The doll in a toy cradle lies on a loose panel, held at its edges by grooves in four rails. Parents slide it in from the foot end, then close that end with the last frame.

Sizes are from the middle of the bed:
- Side grooves: 5 mm deep, floors at ±118 mm, running the whole length.
- End grooves: 5 mm deep, floors at ±264 mm, at full depth only within 76 mm of the centre line. Beyond that, the panel must clear the rails' faces at ±259 mm.
- Four posts, 26 mm square with upright edges rounded to 1.5 mm, centred at ±267 and ±121 mm.
- Grooves will be cut to suit the panel, up to 5 mm high.
- Load: 50 N by hand at the middle.
- Rooms are dry in winter and damp in summer, and the panel must never jam.
- 5,000 a year.

Plywood moves little with damp and comes in stock thicknesses, so the panel only has to be routed to outline. Of the stock sizes that suit a 5 mm groove, 4 mm is the stiffer choice. A strip as wide as the 226 mm span bends about 2 mm under 50 N, with a stress of 5 MPa; at 3 mm thick it would bend nearly 5 mm.

The panel is 527 x 235 mm. That leaves 0.5 mm to each groove floor, so it can swell without jamming, and it still enters 4.5 mm when centred.

Each corner has a stepped notch. One step clears the post's faces by 0.5 mm. The other takes the end edge back to 258.5 mm beyond the 76 mm where the end groove has its full depth. Inside corners keep a 2.5 mm radius for the cutter.

The model, in FreeCAD:

```python
"""Base."""

import FreeCAD as App
import Part
from FreeCAD import Vector

LENGTH, WIDTH = 560, 268  # over the posts
POST = 26
RAIL_T = 16
POST_X, POST_Y = (LENGTH - POST) / 2, (WIDTH - POST) / 2
BASE_T = 4
GROOVE_DEPTH = 5
BASE_ROOM = 0.5
NOTCH_R = 2.5
GROOVE_STOP = 32
BASE_L, BASE_W = (2 * (at - RAIL_T / 2 + GROOVE_DEPTH - BASE_ROOM) for at in (POST_X, POST_Y))


def notches(length, width):
    notch = Part.makeBox(length, width, BASE_T, Vector(-length / 2, -width / 2, 0))
    upright = [e for e in notch.Edges if abs(e.tangentAt(e.FirstParameter).z) > 0.9]
    notch = notch.makeFillet(NOTCH_R, upright)
    return Part.makeCompound(
        [notch.translated(Vector(x, y, 0)) for x in (-POST_X, POST_X) for y in (-POST_Y, POST_Y)]
    )


# notched round each post and each end of a groove
result = (
    Part.makeBox(BASE_L, BASE_W, BASE_T, Vector(-BASE_L / 2, -BASE_W / 2, 0))
    .cut(notches(POST + 2 * BASE_ROOM, POST + 2 * BASE_ROOM))
    .cut(notches(RAIL_T + 2 * BASE_ROOM, POST + 2 * GROOVE_STOP))
)
Part.show(result)
```
